In a phone clamp two sprung jaws must move as one; this piece ties one jaw's rod to the shared pinion, and 60,000 are needed a year. From the pinion's axis, y toward the jaw and z up from the clamp's back, with the jaw at mid-setting: the pinion has 24 teeth of module 0.8 at 20 degrees, from z 5.9 to 7.5; the 2.5 mm rod lies at x 12.5, z 3.7, with a head 4.2 mm across from y -9 to -8 and a spring of up to 9 N pushing toward it. The jaw travels from -8.5 to +11 mm. The side wall is at x 19.6, the floor at z 1.5 and the cover at z 7.7, and the other jaw's rod head, 4.2 mm across, passes at x 17.25, z 3.7. The end walls are at y -18.5 and 18.5, notched from x 8.6 to 11.8 to let the teeth through. The piece also stops the jaw: shut on the rear wall, and open on the end of the spring's trough at y 4. Released jaws should close gently; grease of 20 Pa s is allowed, and the phone puts up to 2.8 N on the teeth.

Ten teeth make a strip 24.5 mm long, which covers the 19.5 mm of travel with a pitch to spare at each end. At 2.8 N a tooth's root sees about 5 MPa, so PA6-GF30 is ample, and moulding gives teeth and forks in one shot.

Two forks, each 1 mm thick, straddle the rod's head. The spring presses the front fork against the head, so the fork is squeezed and not bent.

A plate 1.6 mm thick runs out to the side wall, which guides it. It also damps: with 0.2 mm of grease under the cover, 0.4 m/s shears it at 40 kPa, and some 135 mm² of plate give about 5 N of drag. Three shallow pockets keep grease there.

The other rod's head passes only 0.1 mm below the plate. A ramp under the plate's front edge, 0.8 mm high, leads it under if it rides high. The strip's end has the same ramp, which only the other jaw's rack needs: there the head passes at x 12.5.

The part in CadQuery (millimetres):

```python
"""Lower rack."""

from math import pi, radians, tan
import cadquery as cq

CLAMP_W = 42
CLAMP_H = 40
CLAMP_WALL = 1.5
PHONE_W = 72
PHONE_RANGE = (55, 90)
JAW_SPARE = 2
ROD_D, ROD_HEAD_D, ROD_HEAD_H, ROD_Z, ROD_DEEP = 2.5, 4.2, 1, 3.7, 6.5
LOWER_RODS = 25
JAW_LOW = -3
MODULE, PINION_TEETH, PRESSURE_ANGLE, BACKLASH = 0.8, 24, 20, 0.12  # a pinion and two racks make the jaws move as one
GEAR_Z = (5.9, 7.5)
RACK_BACK = 11.6
RACK_TEETH = range(-5, 5)
FORK_T = 1
RAMP_L, RAMP_H = 1.6, 0.8  # under a rack's leading edges
GREASE_POCKET, GREASE_POCKETS, GREASE_PITCH = (5, 1, 0.3), 3, 4  # in a rack's plate: long, wide, deep
JAW_OPEN = (PHONE_RANGE[1] - PHONE_W) / 2 + JAW_SPARE
PINION_R = MODULE * PINION_TEETH / 2
CLAMP_INSIDE = CLAMP_H / 2 - CLAMP_WALL
RACK_FRONT = CLAMP_INSIDE - JAW_OPEN - 0.5  # of a rack's plate
ROD_L = PHONE_RANGE[0] / 2 + JAW_LOW + ROD_DEEP + CLAMP_INSIDE - ROD_HEAD_H - FORK_T
ROD_Y = PHONE_W / 2 + JAW_LOW + ROD_DEEP - ROD_L  # of a head's underside


def slab(x, y, length, width, z0, z1, draft):
    """A block centred on (x, y), raised from z0 to z1, slimmer toward z1 by the draft."""
    lean = abs(z1 - z0) * tan(radians(draft))
    return (
        cq.Workplane("XY", origin=(x, y, z0))
        .rect(length, width)
        .workplane(offset=z1 - z0)
        .rect(length - 2 * lean, width - 2 * lean)
        .loft(ruled=True)
    )


def rack_teeth():
    """The corners of a rack's teeth; the first and the last lie on their root line."""
    pitch, flank = pi * MODULE, tan(radians(PRESSURE_ANGLE))
    half = (pitch - BACKLASH) / 4
    return [
        (PINION_R + h, k * pitch + side * (half + h * flank))
        for k in RACK_TEETH
        for side, h in ((-1, 1.25 * MODULE), (-1, -MODULE), (1, -MODULE), (1, 1.25 * MODULE))
    ]


def rack_ramp(x, y):
    """Under the leading edge at y, from x outward."""
    low = GEAR_Z[0]
    return (
        cq.Workplane("YZ", origin=(x, 0, 0))
        .polyline([(y - RAMP_L, low), (y, low + RAMP_H), (y + RAMP_H, low)])
        .close()
        .extrude(CLAMP_W - x)
    )


span = LOWER_RODS

teeth, (low, high), (long, wide, deep) = rack_teeth(), GEAR_Z, GREASE_POCKET
root, side, rear = teeth[0][0], CLAMP_W / 2 - CLAMP_WALL, ROD_Y - ROD_HEAD_H - FORK_T
slot, foot = ROD_D / 2 + 0.05, CLAMP_WALL + 0.2

strip = (
    cq.Workplane("XY", origin=(0, 0, low))
    .polyline(teeth + [(RACK_BACK, teeth[-1][1]), (RACK_BACK, teeth[0][1])])
    .close()
    .extrude(high - low)
)
plate = cq.Workplane("XY").box(
    side - root - 0.1, RACK_FRONT - rear, high - low, centered=False
).translate((root + 0.1, rear, low))
part = strip.union(plate)

for y in (rear, ROD_Y):
    part = part.union(slab(span / 2, y + FORK_T / 2, ROD_HEAD_D, FORK_T, low, foot, 0.55))

rod_slot = (
    cq.Workplane("XZ")
    .center(span / 2, ROD_Z / 2)
    .slot2D(ROD_Z + 2 * slot, 2 * slot, 90)
    .extrude(1 - rear)
)
part = part.cut(rod_slot)

# The plate's ramp leads the other jaw's free rod head under the rack as the jaws open;
# the strip's is needed only on the other jaw's rack.
part = part.cut(rack_ramp(root + 0.3, teeth[-1][1])).cut(rack_ramp(RACK_BACK, RACK_FRONT))

# they keep damping grease between plate and lid
for k in range(GREASE_POCKETS):
    y = (rear + RACK_FRONT) / 2 + (k - (GREASE_POCKETS - 1) / 2) * GREASE_PITCH
    part = part.cut(slab((RACK_BACK + side) / 2, y, long, wide, high, high - deep, 10))

result = part
```
